Two neighbouring AAA cells in a toy's battery tray need joining, the plus of one to the minus of the other. The datum is the top of the tray's floor, midway between the cells.

The cell axes lie 5.3 to either side and 5.15 up; seen from the cells, the plus to be joined is on the left and the minus on the right. Behind the piece stands a plastic wall 7.4 high. At its foot runs a kerb 1.2 high and 1.0 proud of the wall. A slot 2.36 × 0.6 at the datum goes down along the wall through kerb and floor, 1.0 thick. A rib down the slot's far side leaves 0.28 beside the wall, to press a 0.3 strip against it; nothing else can hold the piece. A coil spring, 3.8 outside and 3.0 inside, is soldered on at the minus. The plus pip, up to 3.8 across, comes down from above with the spring pushing it at up to 4.9 N, and must not catch. The current is up to 0.57 A, indoors. We need 50,000 a year, at the lowest cost.

Current decides little here. Between the cells, 10.6 mm of steel strip about 6.2 × 0.3 has a resistance near 0.7 mΩ, so 0.57 A loses 0.4 mV. Plain DC01 will do in place of a copper alloy, nickel plated for contact and solder. A progressive die stamps it at this volume.

The plate is 16.4 wide and stands on the kerb. Two dimples, 0.3 high, sit on the cell axes. One meets the plus pip. The other centres the spring, since its 2.8 mm foot fits the 3.0 mm coil.

Above the dimple that meets the pip, the pip needs a way in. A tongue 3.6 wide therefore leans back 35 degrees over the top of the wall and leads it down.

A single tab, 2.4 wide, goes through the slot. Barbs of 0.15 on each edge bite into the floor and hold the plate without a further fastener.

CAD program (CadQuery, mm):

```python
"""Bridge contact, as seen from the cells: x runs across from midway between them, y up from the top of the tray's floor, z out from the wall."""

import math
import cadquery as cq

CELL_D = 10.3
CELL_PITCH = 10.6
TRAY_T = 1.0
KERB_H = 1.2
STRIP, PLATE_SIDE, DIMPLE_D, DIMPLE_H = 0.3, 2.9, 2.2, 0.3
RAMP_W, RAMP_AT, RAMP_L, RAMP_ANGLE, BEND_R = 3.6, 2.6, 1.6, 35, 0.4  # RAMP_AT from the cell's axis
TAB_W = 2.4
TAB_L = 1.6
TAG_L = 3.4
TAB_BARB = 0.15

CONTACT_AXIS = CELL_D / 2
RAMP_X, RAMP_FOOT = -CELL_PITCH / 2, CONTACT_AXIS + RAMP_AT
BRIDGE_DIMPLES = [RAMP_X, -RAMP_X]


def contact_outline(right, tab):
    """A plate that stands on the kerb, the tongue of its ramp above, and a tab of that length below, whose barbs bite into the tray."""
    left, top, tip = RAMP_X - PLATE_SIDE, RAMP_FOOT - STRIP, RAMP_FOOT + 2 * RAMP_L
    edge = [(TAB_W / 2 - 0.3, -tab), (TAB_W / 2, -tab + 0.5), (TAB_W / 2, -TRAY_T / 2), (TAB_W / 2 + TAB_BARB, 0), (TAB_W / 2, 0), (TAB_W / 2, KERB_H)]
    plate = [(right - 0.8, KERB_H), (right, KERB_H + 0.8), (right, top)]
    plate += [(RAMP_X + RAMP_W / 2, top), (RAMP_X + RAMP_W / 2, tip), (RAMP_X - RAMP_W / 2, tip), (RAMP_X - RAMP_W / 2, top), (left, top), (left, KERB_H + 0.8), (left + 0.8, KERB_H)]
    return edge + plate + [(-x, y) for x, y in reversed(edge)]


BRIDGE_OUTLINE = contact_outline(PLATE_SIDE - RAMP_X, TAB_L)

lean = math.radians(RAMP_ANGLE)
setback = (BEND_R + STRIP / 2) * math.tan(lean / 2)  # from the ramp's foot to where the bend starts
outer_r = BEND_R + STRIP

# The bent strip, seen from the side
strip = (
    cq.Workplane("YZ")
    .moveTo(-TAG_L, 0)
    .lineTo(RAMP_FOOT - setback, 0)
    .tangentArcPoint((BEND_R * math.sin(lean), -BEND_R * (1 - math.cos(lean))))
    .polarLine(RAMP_L - setback, -RAMP_ANGLE)
    .polarLine(STRIP, 90 - RAMP_ANGLE)
    .polarLine(RAMP_L - setback, 180 - RAMP_ANGLE)
    .tangentArcPoint((-outer_r * math.sin(lean), outer_r * (1 - math.cos(lean))))
    .lineTo(-TAG_L, STRIP)
    .close()
    .extrude(CELL_PITCH, both=True)
)

blank = cq.Workplane("XY").polyline(BRIDGE_OUTLINE).close().extrude(RAMP_L, both=True)

cone = cq.Solid.makeCone(DIMPLE_D / 2 + DIMPLE_H, DIMPLE_D / 2, DIMPLE_H)
dimples = (
    cq.Workplane("XY")
    .pushPoints([(x, CONTACT_AXIS) for x in BRIDGE_DIMPLES])
    .eachpoint(lambda loc: cone.moved(loc))
)

result = strip.intersect(blank).union(dimples.translate((0, 0, STRIP))).cut(dimples)
```
